This lug passes an actuator's push into the arms of a lifting table. Two of them, 21 mm apart, straddle the rod's eye and hold its 12 mm pin.

Use the pin's axis as origin, with x along the arms toward a welded steel beam. The beam's flat side is at x = 18 mm. Across the arms that side reaches from y = -43 to +7 mm, including corner radii of 4.5 mm at both edges. The rod's eye has a radius of 13 mm and turns between the lugs.

At most, each lug takes 5,100 N, pointing toward the beam and 16 degrees to the +y side. During the lift the direction turns to about 30 degrees while the force drops.

The lug is welded to the beam and coated with it. We build 1,000 tables a year, with two lugs each.

The push goes into the beam, but the pin sits near one edge of its side, so the lug's root also bends. I make that root 40 mm long, from y = -38 to +2 mm. This keeps the weld on the beam's flat, 5 mm from each edge.

Laser-cut S355 plate, 6 mm thick, is enough. At the root, 4,900 N along x and 1,410 N across it, each 18 mm from the root's middle, make 114 N·m. Over 1,600 mm³ that is 71 MPa, plus 20 MPa of direct compression. Pin pressure is also 71 MPa.

The nose has a 16 mm radius round a 12.2 mm hole. Two straight flanks join it to the root, so the profile needs no bend or machining beyond the drilled eye. The clearance in the hole lets a jig pin line up both lugs for welding.

The model, in CadQuery:

```python
"""Beam lug."""

import math

import cadquery as cq

BEAM = (30, 50, 3)
BEAM_AT = 768  # along the outer arms
HIGH_EYE = (735, 18)
LUG_T = 6
LUG_R = 16
PIN_D = 12
LUG_HOLE_D = PIN_D + 0.2  # the lugs are welded on a jig pin


def lug(root):
    """A plate from the eye at the origin to the given corners, which lie on a tube."""
    start, sweep = root[0]
    nose = [
        (LUG_R * math.cos(math.radians(a)), LUG_R * math.sin(math.radians(a)))
        for a in (start, start + sweep / 2, start + sweep)
    ]
    outline = cq.Workplane("XY").moveTo(*nose[0]).threePointArc(nose[1], nose[2])
    for corner in root[1:]:
        outline = outline.lineTo(*corner)
    return outline.close().moveTo(0, 0).circle(LUG_HOLE_D / 2).extrude(LUG_T)


x, half = BEAM_AT - BEAM[0] / 2 - HIGH_EYE[0], BEAM[1] / 2 - 5

result = lug([(50, 170), (x, -half - HIGH_EYE[1]), (x, half - HIGH_EYE[1])])
```
